- Carries the column of a small excavator arm and turns it about a vertical M3 screw. One per kit, 5,000 a year.
- Datum: that screw; x along the arm, y across.
- Below: a thrust washer, 48 mm across, which turns with it.
- Above: two column plates, 3 mm thick, at y = ±11.75, each with a tab 14 mm long and 3 mm deep. A foot plate, 22 x 40 mm, sits over them with 2.2 mm holes at (±6, ±16.7).
- A cylinder's rod turns the table through an upright M3 screw at (0, -34). It pushes with up to 18 N, roughly along x, 8.2 mm above the table's top face.
- The arm pulls the column forward with about 0.2 N m.
- The plate below extends 38 mm ahead of the axis.
- Indoor use, with spilled water.

A flat disc with one lug does both jobs, so it is laser-cut from 3 mm plywood. The disc is 60 mm across, which holds the whole 22 x 40 mm foot and stays 8 mm inside the plate below.

The lug runs out to the rod's screw at 34 mm and is 13 mm wide, leaving 4.9 mm of wood beside the hole. The rod acts 9.7 mm above the lug's mid-plane and twists it with 175 N mm; 3.5 x 175/(13 x 3²) is 5.2 MPa. R2 fillets ease the corners where lug and disc meet.

The column's slots are 14.15 x 3.15 mm, with room for glue. Four 2.2 mm holes match the foot, so M2 bolts rather than glue alone take the arm's forward pull.

The model, in build123d:

```python
"""Turntable."""

from build123d import *

T = 3
TAB_PLAY = 0.15  # a slot is this much over its tab, and white glue fills it
SIDE_PLAY = 0.25  # between each column plate and a cylinder's cradle that swings between them
PIN_HOLE = 3.2
SMALL_HOLE = 2.2
CORNER = 2
TABLE_D = 60
CRANK, LUG_W = 34, 13
COLUMN_TAB = 14
FOOT_SCREWS = (12, 33.4)  # pitch along and across
CRADLE_IN = 7  # half the width inside that cradle, whose sides are T thick
INNER_IN = CRADLE_IN + T + SIDE_PLAY  # half the gap between the column plates
COLUMN_PITCH = 2 * INNER_IN + T


def corners(sketch, *points):
    """The sketch's vertices that lie nearest to these points."""
    return [sketch.vertices().sort_by_distance((x, y, 0))[0] for x, y in points]


def mortise(along, across=T, rotation=0, play=TAB_PLAY):
    """The slot that takes a tab."""
    with BuildSketch(mode=Mode.PRIVATE) as slot:
        Rectangle(along + play, across + play, rotation=rotation)
    return slot.sketch


with BuildPart() as table:
    with BuildSketch() as outline:
        Circle(TABLE_D / 2)
        SlotCenterPoint((0, -CRANK / 2), (0, -CRANK), LUG_W)
        fillet(corners(outline, (-LUG_W / 2, -TABLE_D / 2), (LUG_W / 2, -TABLE_D / 2)), CORNER)
        with Locations((0, 0), (0, -CRANK)):
            Circle(PIN_HOLE / 2, mode=Mode.SUBTRACT)
        with GridLocations(0, COLUMN_PITCH, 1, 2):
            add(mortise(COLUMN_TAB), mode=Mode.SUBTRACT)
        with GridLocations(*FOOT_SCREWS, 2, 2):
            Circle(SMALL_HOLE / 2, mode=Mode.SUBTRACT)
    extrude(amount=T)

result = table.part
```
